- Nine M12 class 12.9 cap screws hold a robot's cast aluminium lower arm to its shoulder reducer. This part keeps their heads from sinking into the aluminium.
- Datum: the centre of the screw circle, on the aluminium seat.
- Screws: on Ø100, evenly spaced, the first at 0°; heads Ø18 and 12 mm high; about 70 kN each.
- Holes in the aluminium: Ø14.5.
- Room: a round recess Ø124 and 20 mm deep, closed by a cover, which must also hold the heads.
- The joint carries up to 1,960 N m, reversing.
- Dry and covered in service. 300 a year.

Without it, each head would bear on the rim of a Ø14.5 hole: 89 mm², or 70,000 / 89 = 790 MPa, which crushes cast aluminium. One ring under all nine heads, Ø78 to Ø122, has 5,400 mm² on the aluminium, an average of 9 × 70,000 / 5,400 = 117 MPa. The pressure is higher close to each head, since a thin ring bends.

It is 4 mm thick. With 12 mm heads that makes 16 mm of the 20 mm recess. The outside leaves 1 mm all round for dropping it in.

The nine holes are Ø13.5. Under the heads the steel itself sees 70,000 / 111 = 630 MPa, too much for S235, so the ring is S355. It is a flat shape without fits, laser-cut and tumbled, then blackened.

The model, in build123d:

```python
"""J2 clamp ring. Spreads the nine M12 heads' force over the aluminium."""

import math
from typing import NamedTuple
from build123d import *

ORIGIN = Location()
PITCH = {3: 0.5, 4: 0.7, 5: 0.8, 6: 1, 8: 1.25, 10: 1.5, 12: 1.75}
CLEAR = {3: 3.4, 4: 4.5, 5: 5.5, 6: 6.6, 8: 9, 10: 11, 12: 13.5}
TAP_DRILL = {3: 2.5, 4: 3.3, 5: 4.2, 6: 5, 8: 6.8, 10: 8.5, 12: 10.2}
HEAD = {3: 5.5, 4: 7, 5: 8.5, 6: 10, 8: 13, 10: 16, 12: 18}  # ISO 4762
HIGH = (Align.CENTER, Align.CENTER, Align.MAX)


def polar(r, angle, centre=(0, 0)):
    return centre[0] + r * math.cos(math.radians(angle)), centre[1] + r * math.sin(math.radians(angle))


def ring(pcd, count, start=0, centre=(0, 0)):
    return [polar(pcd / 2, start + 360 * k / count, centre) for k in range(count)]


class Side(NamedTuple):
    """A face that is machined: the XY plane of frame, with the air on its +Z (out = 1) or -Z (out = -1) side."""
    frame: Location
    out: int

    def at(self, point=(0, 0), lift=0):
        return self.frame * Pos(*point, self.out * lift) * Rot(0 if self.out > 0 else 180, 0, 0)

    def lifted(self, lift):
        return Side(self.frame * Pos(0, 0, self.out * lift), self.out)


def side(way, level, centre=(0, 0)):
    """The face at x, y or z = level that looks along way; its points are (y, z), (x, z) or (x, y)."""
    plane, sign = {"X": (Plane.YZ, 1), "Y": (Plane.XZ, -1), "Z": (Plane.XY, 1)}[way[1]]
    return Side(plane.location * Pos(*centre, sign * level), sign if way[0] == "+" else -sign)


def top(frame, z):
    return Side(frame * Pos(0, 0, z), 1)


def bottom(frame, z):
    return Side(frame * Pos(0, 0, z), -1)


class Holes(NamedTuple):
    side: Side
    points: list
    d: float
    depth: float
    kind: str = "drill"  # or "tap", "ream", "jig ream" (to its floor)
    through: bool = False
    sink: tuple = ()  # counterbore: diameter, depth

    def places(self, lift=0):
        return [self.side.at(p, lift) for p in self.points]

    @property
    def drilled(self):
        """How deep the drill goes before a tap or reamer."""
        return self.depth + (0 if self.through else {"tap": 2 * PITCH.get(self.d, 0), "ream": 1}.get(self.kind, 0))

    def cut(self):
        with Locations(*self.places(0.01)):
            Cylinder(self.d / 2, self.depth + 0.02, align=HIGH, mode=Mode.SUBTRACT)
            if self.drilled > self.depth:
                Cylinder((TAP_DRILL[self.d] if self.kind == "tap" else self.d - 0.2) / 2, self.drilled, align=HIGH, mode=Mode.SUBTRACT)
            if self.sink:
                Cylinder(self.sink[0] / 2, self.sink[1] + 0.01, align=HIGH, mode=Mode.SUBTRACT)

    def threads(self):
        return [{"male": False, "d": self.d, "pitch": PITCH[self.d], "from": list(a.position), "to": list(b.position)}
                for a, b in zip(self.places(), self.places(-self.depth))]


def tapped(face, points, m, depth, through=False):
    return Holes(face, points, m, depth, "tap", through)


def passing(face, points, m, depth, sunk=0):
    """Clearance holes, counterbored so deep for a cap head."""
    return Holes(face, points, CLEAR[m], depth, "drill", True, (math.ceil(HEAD[m] + 0.4), sunk) if sunk else ())


def machine(*features):
    for feature in features:
        feature.cut()


def outline(points):
    """A polygon of (u, v) or (u, v, corner radius)."""
    flat = [p[:2] for p in points]
    clockwise = sum(a[0] * b[1] - b[0] * a[1] for a, b in zip(flat, flat[1:] + flat[:1])) < 0
    with BuildSketch() as sketch:
        Polygon(*(flat[::-1] if clockwise else flat), align=None)
        for u, v, *r in points:
            if r and r[0]:
                fillet(sketch.vertices().sort_by_distance((u, v, 0))[0], r[0])
    return sketch.sketch


def turn(profile, at=ORIGIN, mode=Mode.ADD):
    """Revolves a closed profile of (radius, z) or (radius, z, corner radius) about the Z of at."""
    plane = Plane(at)
    revolve(at * (Plane.XZ.location * outline(profile).face()), Axis(plane.origin, plane.z_dir), mode=mode)


def tube(inner, outer, z0, z1):
    return [(inner / 2, z0), (outer / 2, z0), (outer / 2, z1), (inner / 2, z1)]


class Servo(NamedTuple):
    """An AC servo with shaft seal, brake and absolute encoder: flange face at z = 0, shaft along +Z, sockets toward +X."""
    name: str
    square: float
    pilot: float
    pcd: float
    screw: int
    shaft: int
    reach: float
    end_screw: int
    flange: float
    stator: float
    brake: float
    encoder: float
    grams: int
    plugs: tuple = ("Power plug", "Encoder plug")

    @property
    def bolts(self):
        return ring(self.pcd, 4, 45)

    @property
    def end_tap(self):
        return tapped(top(ORIGIN, self.reach), [(0, 0)], self.end_screw, 3.2 * self.end_screw)

    @property
    def sockets(self):
        """Power and brake, then encoder."""
        return [side("+X", self.square / 2, (0, -self.stator - self.brake / 2)), side("+X", self.square / 2 - 2, (0, -self.stator - self.brake - self.encoder / 2))]


SERVO_1 = Servo("AC servo motor 220 V 1.5 kW 4.8 N m, to 3000 rpm, 24 V brake, 23-bit absolute encoder, thermal protector", 100, 95, 115, 8, 19, 38, 6, 10, 90, 32, 26,
                5600, ("Large power plug", "Encoder plug"))
SERVO_2 = Servo("AC servo motor 220 V 2 kW 9.5 N m, to 3000 rpm, 24 V brake, 23-bit absolute encoder, thermal protector", 130, 110, 145, 8, 22, 55, 6, 12, 108, 38, 31,
                8400, SERVO_1.plugs)
COLLAR = 4


class Reducer(NamedTuple):
    """A reducer with its own output bearing and seals: output face at z = 0, input toward +Z."""
    name: str
    ratio: float
    output: float  # the output flange's diameter
    case: list  # steps of the case: diameter, from, to; the second is its flange
    length: float
    bolts: tuple  # through the case's flange: pitch circle, count, thread, first angle, depth of counterbores
    taps: list  # in the output: points, thread, depth
    dowel: tuple  # in the output: point, diameter
    hub: list  # profile of the input part
    hollow: float
    grams: tuple
    torque: tuple  # rated, and allowed while it starts and stops
    o_ring: float = 0  # in the output face: round the grease, inside the dowel and the screws

    @property
    def flange(self):
        return self.case[1]

    @property
    def bolt_ring(self):
        return ring(self.bolts[0], self.bolts[1], self.bolts[3])

    @property
    def output_taps(self):
        return [tapped(bottom(ORIGIN, 0), *row) for row in self.taps]


def input_gear(shaft, shaft_end, shoulder):
    """The reducer's input gear: keyed to the motor's shaft and drawn on by a long screw, it goes in and comes out with the motor."""
    sleeve, nose = shaft / 2 + 7, shaft_end - INPUT_NOSE
    return [(3.3, nose), (12, nose), (12, shaft_end - 8), (sleeve, shaft_end - 8), (sleeve, shoulder), (shaft / 2, shoulder), (shaft / 2, shaft_end - 1),
            (3.3, shaft_end - 1)]


INPUT_NOSE = 34
J2_OUTPUT_Y = -83
J2_MOTOR_Y = 20
J2_STACK = J2_MOTOR_Y - J2_OUTPUT_Y
GEAR_2 = Reducer("cycloidal reducer size 80E, 121:1, 784 N m", 121, 140, [(190, 5, 23), (222, 23, 41), (160, 41, 75)], 84, (204, 16, 8, 11.25, 0),
                 [(ring(100, 9), 12, 20)], ((-30, 0), 8), input_gear(SERVO_2.shaft, J2_STACK - SERVO_2.reach, J2_STACK - COLLAR), 24.1, (7500, 5200, 390), (784, 1960),
                 36)
J2_WEB_Y = -107
ARM_J2 = side("+Y", J2_OUTPUT_Y).at()
J2_BOLTS = passing(bottom(ARM_J2, J2_WEB_Y - J2_OUTPUT_Y), GEAR_2.taps[0][0], 12, J2_OUTPUT_Y - J2_WEB_Y)._replace(d=14.5)  # ISO 273, coarse
CLAMP_RING = 78, 122, 4

with BuildPart() as part:
    turn(tube(*CLAMP_RING[:2], 0, CLAMP_RING[2]))
    machine(passing(top(ORIGIN, CLAMP_RING[2]), J2_BOLTS.points, 12, CLAMP_RING[2]))

result = part.part
```
